Fresh zinc castings slide down a tray inside a machine's hood, and they must not tumble off its sides. Design the wall for one side; the same part should serve left and right.

Datum is the tray's lower front edge, where it meets the hood's flat floor. From there the tray rises backwards at 30° to the floor. It is 1.9 mm thick, and its straight side edge ends 225 mm behind the datum, measured along the floor. Nothing holds the tray up at that end yet, so the wall should carry it off the floor too.

Bolt heads stand 234 mm behind the datum and must not be touched.

The largest casting so far is a cup 40 mm in diameter and 44 mm long, 160 g, still hot and wet with die spray. Its runner and overflow are still on, at opposite sides, and make the casting 81 mm long across the cup. An air blast pushes it along. Quantity: 60 a year.

One upright plate can be both the tray's leg and its fence. Its lower edge is straight and 225 mm long, to stand on the hood's floor, and the tray's edge meets its face along the 30° line. That end stays 9 mm clear of the bolt heads.

The top edge runs parallel to the tray, from 75 mm above the floor at the front. That leaves about 73 mm of wall above the sliding surface. The cup measures 59 mm corner to corner, so there it stays below the top when it lies on the tray. The whole casting is 81 mm long and can show above the top as it tumbles, but even on the tip of its runner the cup's middle is under 50 mm up. Over the last 50 mm the top runs level, and the wall falls to 44 mm at the rear end, still above the middle of a cup that lies on the tray, though not of one tipped up on its runner; watch the first castings there.

Hot castings and spray would soon strip paint, so I choose bare stainless steel 304, 1.9 mm thick. The part is a flat laser-cut blank with no bends, so one shape serves both sides. The top corners are rounded, 6 mm at the ends and 20 mm where the slope levels off.

The part in CadQuery (millimetres):

```python
"""Tray side.

X runs through the sheet from its middle, Y backwards and Z up.
The datum, the tray's lower front edge, lies at Y = -411, Z = -279.
"""

from math import radians, tan
import cadquery as cq

GA14 = 1.9
RAMP_ANGLE = 30
HOOD_T = GA14
WING_Y = -413
HOOD_LOW = -279
TRAY_Y = (WING_Y + 2, -186, -162)
TRAY_WALL = 75

front, back, _ = TRAY_Y
brow = back - 50
low, high = HOOD_LOW + TRAY_WALL, HOOD_LOW + TRAY_WALL + (brow - front) * tan(radians(RAMP_ANGLE))

side = (
    cq.Workplane("YZ")
    .polyline([(front, HOOD_LOW), (back, HOOD_LOW), (back, high), (brow, high), (front, low)])
    .close()
    .extrude(HOOD_T / 2, both=True)
)
for y, z, radius in [(back, high, 6), (brow, high, 20), (front, low, 6)]:
    side = side.edges("|X").edges(cq.selectors.NearestToPointSelector((0, y, z))).fillet(radius)

result = side
```
